A therapist walks behind the patient and runs the session from a tablet on top of the exoskeleton's back unit. Design its holder.

Datum: the rear face of a metal tab that rises from the top edge of the back unit.
- The tab is 100 mm wide and 36 high. It has four M4 threads, 43 mm either side of the middle, 9 and 28 mm above the unit's top.
- Below that top edge, the unit's cover stands 42 mm behind the tab's face, its upper rear edge rounded to a radius of 10 mm. Nothing may touch it.
- Tablet: 187 x 109 x 9 mm with corners of radius 8, 280 g, lying on its long side. Its charging socket is in the middle of the left edge, seen from behind.
- The screen should tip up toward a standing reader and stay steady when tapped.
- The tablet comes out by hand, without tools.
- 60 a year.

Sixty a year won't pay for a mould, and a tray, two brackets and a foot in one piece suit powder-printed PA12, which needs no supports.

The foot is 100 mm wide and 5.5 thick, on four M4 screws. Two ribs, 8 mm wide and 48 apart, carry the tray out over the cover and keep it steady under a finger. Each has a 16 mm hole. The tray tips up 10 degrees, and its underside clears the cover by just under 3 mm.

The tablet has 0.2 mm of play at each long side and 0.5 mm at each short end, within walls of 2.5 mm. Powder printing holds about 0.3%, or 0.56 mm over the tray's 188 mm. With 0.2 mm at the short ends too, a tray at its small limit would pinch the tablet by 0.16 mm; with 0.5 mm, it leaves 0.44 mm of play. A lip 40 mm long on each long wall catches 0.6 mm over its edge. The lips slope on both faces, so the tablet snaps in and pulls out again. The tray's floor has two large windows, which save powder and let fingers push from behind. A gap of 18 mm in the left wall leaves the socket free.

The model, in CadQuery:

```python
"""Tablet cradle, drawn as seen from behind: X across from the middle, Y up, Z to the rear.

The tab's rear face lies at Z = -8, and the back unit's top edge at Y = 400.
"""

import cadquery as cq

CLEAR = {2: 2.4, 3: 3.4, 4: 4.5, 5: 5.5, 6: 6.6, 8: 9}  # ISO 273 clearance holes


def pairs(x, *ys):
    return [(s * x, y) for y in ys for s in (-1, 1)]


BOX_Y = (72, 400)
BOX_Z = (-8, 34)
TABLET, TABLET_AT, TABLET_TILT = (187, 109, 9), (438, 31), 10
CRADLE_SCREWS = pairs(43, 409, 428)
CRADLE_FOOT = (100, 36, 5.5)

x, y, t = TABLET[0] / 2 + 0.5, TABLET[1] / 2 + 0.2, TABLET[2]  # more play lengthwise, where the print strays most
top, (width, height, foot) = BOX_Y[1], CRADLE_FOOT

cradle = (
    cq.Workplane("XY", origin=(0, top + (height + 0.5) / 2, BOX_Z[0]))
    .rect(width, height - 0.5)
    .extrude(foot)
    .edges("|Z")
    .fillet(4)
)
for a in (-24, 24):
    rib = (
        cq.Workplane("YZ", origin=(a - 4, 0, 0))
        .polyline([(top + 1, -4), (top + 34, -4), (top + 72, 24), (top + 14, 34), (top + 1, 22)])
        .close()
        .extrude(8)
    )
    cradle = cradle.union(rib)
cradle = cradle.cut(cq.Workplane("YZ", origin=(-40, top + 20, 13)).circle(16 / 2).extrude(80))
cradle = cradle.cut(
    cq.Workplane("XY", origin=(0, 0, BOX_Z[0])).pushPoints(CRADLE_SCREWS).circle(CLEAR[4] / 2).extrude(foot)
)

# The tray is drawn flat, its floor at Z = 0, then tilted into place
tray = (
    cq.Workplane("XY", origin=(0, 0, -2.5))
    .rect(2 * x + 5, 2 * y + 5)
    .extrude(t + 4.1)
    .edges("|Z")
    .fillet(10)
)
tray = tray.cut(cq.Workplane("XY").rect(2 * x, 2 * y).extrude(t + 2).edges("|Z").fillet(8))
for s in (-1, 1):
    lip = (
        cq.Workplane("YZ", origin=(-20, 0, 0))
        .polyline([(s * y, t - 0.1), (s * (y - 0.8), t + 0.6), (s * y, t + 1.6)])
        .close()
        .extrude(40)
    )
    tray = tray.union(lip)  # snap lips, sloped both ways
    window = cq.Workplane("XY", origin=(s * 59, 0, -3)).rect(46, 80).extrude(3).edges("|Z").fillet(8)
    tray = tray.cut(window)
tray = tray.cut(cq.Workplane("XY", origin=(-x - 1, 0, 0)).rect(4, 18).extrude(t + 2))  # the tablet's socket

result = cradle.union(tray.rotate((0, 0, 0), (1, 0, 0), -TABLET_TILT).translate((0, *TABLET_AT)))
```
